Each drive wheel of an indoor vehicle comes out through a 204 mm round opening in the flank, centred 92 mm above the floor, and a removable cover hides it. Measured from the axle's line along the vehicle and from the floor, four M4 threads lie behind the flank's face at ±131 mm, at heights of 48 and 147 mm. The cover must stay between 30 mm, the ground clearance, and 205 mm, where the upper skin juts out; push buttons begin 173 mm from the axle's line, and it may stand out by 25 mm at most. The turning wheel's screw heads stay 1 mm inside the flank's face. Feet and trolleys knock the cover now and then. At two per vehicle that is 100 a year.

I want a light shell that shrugs off knocks and can be made without a tool. Nylon powder printing in PA12 does that at 100 a year, and it lets the screw lugs grow straight out of the shell. The cover is painted afterwards.

The shell is a shallow dome, 270 mm across at the flank, and rises 21 mm. Its middle is dished back to 18 mm, which stiffens the face with only 2.5 mm of wall. It is cut off at heights of 30 and 197 mm, so it keeps the ground clearance and stays 8 mm below the upper skin. The bottom is open, so dirt from the wheel falls out.

Four tapered lugs, 11 mm high, spread the screws' load into the rim. Their heads sit in 7.6 mm counterbores on 7 mm of nylon, flush with the lugs, where a passing trolley can't catch them.

The model, in build123d:

```python
"""Wheel cover."""

from functools import cache
from build123d import *

CLEARANCE = 30
COVER_Z, COVER_TOP = 87, 197
COVER_ROWS = [(270, 0), (212, 21), (150, 18)]  # diameter, and out from the side: the middle is dished
LUGS, LUG_H = [(s * 131, z) for s in (-1, 1) for z in (48, 147)], 11
CLEAR = {3: 3.4, 4: 4.5, 5: 5.5, 6: 6.6, 8: 9, 10: 11}
DOWN = (Align.CENTER, Align.CENTER, Align.MAX)
CUT = Mode.SUBTRACT


def on(face, points):
    """Places in the x and y of a face, which is a Location or a height."""
    face = face if isinstance(face, Location) else Pos(0, 0, face)
    return [face * Pos(*p) for p in points]


def holes(places, d, depth):
    """Holes that run in against each place's z."""
    with Locations(*places):
        Cylinder(d / 2, depth, align=DOWN, mode=CUT)


def block(x, y, z, mode=Mode.ADD):
    """A box between two values on each axis."""
    with Locations((sum(x) / 2, sum(y) / 2, sum(z) / 2)):
        return Box(abs(x[1] - x[0]), abs(y[1] - y[0]), abs(z[1] - z[0]), mode=mode)


def profile(points):
    """A half section, (diameter, z) corner by corner, to be revolved about z. A third item rounds that corner."""
    with BuildSketch(Plane.XZ) as section:
        Polygon(*[(d / 2, z) for d, z, *_ in points], align=None)
        for d, z, r in (p for p in points if len(p) == 3):
            fillet(section.vertices().sort_by_distance((d / 2, z))[0], r)
    return section.sketch


def cover_body(inset):
    with BuildPart() as body:
        section = profile([(0, -inset), *((d - inset, out - inset) for d, out in COVER_ROWS), (0, COVER_ROWS[-1][1] - inset)])
        revolve(Pos(0, COVER_Z) * section, Axis((0, COVER_Z, 0), (0, 0, 1)))
    return body.part


@cache
def make_wheel_cover():
    """x along the vehicle, y up, z out from the side."""
    with BuildPart() as cover:
        add(cover_body(0))
        for x, y in LUGS:
            with BuildSketch(Plane((x, y, 0), (x, y - COVER_Z, 0), (0, 0, 1))):
                with Locations((-4, 0)):
                    Rectangle(54, 48)
            extrude(amount=LUG_H, taper=25)
        block((-200, 200), (CLEARANCE, COVER_TOP), (0, 40), Mode.INTERSECT)
        with BuildPart(mode=CUT):
            add(cover_body(2.5))
            block((-122, 122), (0, COVER_TOP - 2.5), (-5, 40), Mode.INTERSECT)
        holes(on(LUG_H, LUGS), CLEAR[4], LUG_H)
        holes(on(2 * LUG_H, LUGS), 7.6, 2 * LUG_H - 7)
    return cover.part


result = make_wheel_cover()
```
